This conductor takes 160 A from a breaker's load terminal to a fixed contact, and in a short circuit its own current must help to push the moving bridge off that contact. In its pole, with y from the case's centre towards the line end and z from the panel, an M6 lug seats at y -55, z 18 mm; the strap is threaded from inside through a current transformer whose housing, from y -45 to -32.7, has openings 12.2 × 3.2 mm, then lies on a sill at z 15 under a bulkhead at y -31. The contact tip, 7 mm wide, sits at y -16.5 on a face at z 18, and the bridge leads on from it towards an axis at y 3.5; the pole is 16.4 mm wide at the contacts with its floor at z 3, an arc chute with legs 16.8 mm apart stands at z 6 from y -28 to -14, and 300,000 straps are needed a year.

The strap takes a detour on purpose. It drops to the pole's floor, runs on past the tip, turns up and comes back under it. Current in this last run then flows against that in the bridge, and the two repel. The returning end stops about 2 mm short of the downward leg, because touching it would let the current bypass the loop.

- **Material.** Electrolytic copper, 3 mm thick, is cut and bent in a progressive die and silver plated for the lug joint. The inside bend radius is 3 mm, one thickness.
- **Width.** It is 16 mm in the pole and 12 mm outside, so that the terminal end threads through the transformer. The shoulder between the two lies just behind the housing.
- **Heat.** From screw to tip: 1.75 × 10⁻⁵ Ω mm × (22/36 + 47/48) × 160² = about 0.7 W.
- **Ears.** The lower run widens to 19 mm under the chute's legs, which hold it down without a screw.
- **Lug hole.** 6.4 mm clears the M6 screw.

The part in OpenSCAD (millimetres):

```openscad
// Load strap.

$fn = 96;

LENGTH = 130;
END = LENGTH / 2;
FLOOR = 3;
ROOF = 43;
TERMINAL_Y = 55;
SHELF = 15;
AXIS = [3.5, (FLOOR + ROOF) / 2];
STRAP_T = 3;
STRAP_W = 16;
PAD_W = 12;
EAR_W = 19;
PAD_END = 62.5;
LUG_HOLE = 6.4;  // M6 lug
CHUTE_IN = 17.5;
PAD_Z = SHELF + STRAP_T / 2;
LOW_Z = FLOOR + STRAP_T / 2;
// the strap turns back under its tip, and leads the arc on into the plates
LOOP = AXIS[0] - 12.5;
RUNNER = AXIS[0] - 27;
// starts at END; the pad's outline trims it to PAD_END
LOAD_PATH = [[-END, PAD_Z], [-26.5, PAD_Z], [-26.5, LOW_Z], [LOOP, LOW_Z], [LOOP, PAD_Z], [RUNNER, PAD_Z]];
HOUSING_BACK = -32.7;

ears = [-21.7, AXIS[0] - CHUTE_IN];
pad = [-END, HOUSING_BACK + 0.1];
pad_r = 1;
eps = 0.1;

function unit(v) = v / norm(v);
function left(v) = [-v[1], v[0]];

// The arc at corner b of a path a-b-c, moved off the middle line by o to the left.
function bend(a, b, c, r, o) =
    let (
        u = unit(b - a),
        v = unit(c - b),
        turn = sign(cross(u, v)),
        angle = acos(u * v),
        centre = b - u * r * tan(angle / 2) + turn * r * left(u),
        heading = atan2(u[1], u[0]),
        steps = $fn / 4
    )
    [for (i = [0 : steps])
        let (h = heading + turn * angle * i / steps)
        centre - (turn * r - o) * [-sin(h), cos(h)]];

// One edge of the strip, o to the left of its middle line.
function edge(path, r, o) =
    let (n = len(path) - 1)
    concat(
        [path[0] + o * left(unit(path[1] - path[0]))],
        [for (i = [1 : n - 1]) each bend(path[i - 1], path[i], path[i + 1], r, o)],
        [path[n] + o * left(unit(path[n] - path[n - 1]))]
    );

// The edge view of a strip, from the corners of its middle line.
module bent(path, thickness, radius) {
    r = radius + thickness / 2;
    one = edge(path, r, thickness / 2);
    other = edge(path, r, -thickness / 2);
    polygon(concat(one, [for (i = [len(other) - 1 : -1 : 0]) other[i]]));
}

module pad_outline() {
    hull() {
        for (s = [-1, 1])
            translate([s * (PAD_W / 2 - pad_r), -PAD_END + pad_r])
                circle(pad_r);
        translate([-PAD_W / 2, pad[1]])
            square([PAD_W, 1]);
    }
}

difference() {
    union() {
        rotate([90, 0, 90])
            linear_extrude(STRAP_W, center = true)
                bent(LOAD_PATH, STRAP_T, STRAP_T);
        translate([-EAR_W / 2, ears[0], LOW_Z - STRAP_T / 2])
            cube([EAR_W, ears[1] - ears[0], STRAP_T]);
    }

    // narrow the pad and round its end
    translate([0, 0, PAD_Z - STRAP_T])
        linear_extrude(2 * STRAP_T)
            difference() {
                translate([-STRAP_W, pad[0] - eps])
                    square([2 * STRAP_W, pad[1] - pad[0] + eps]);
                pad_outline();
            }

    translate([0, -TERMINAL_Y, PAD_Z - STRAP_T])
        cylinder(d = LUG_HOLE, h = 2 * STRAP_T);
}
```
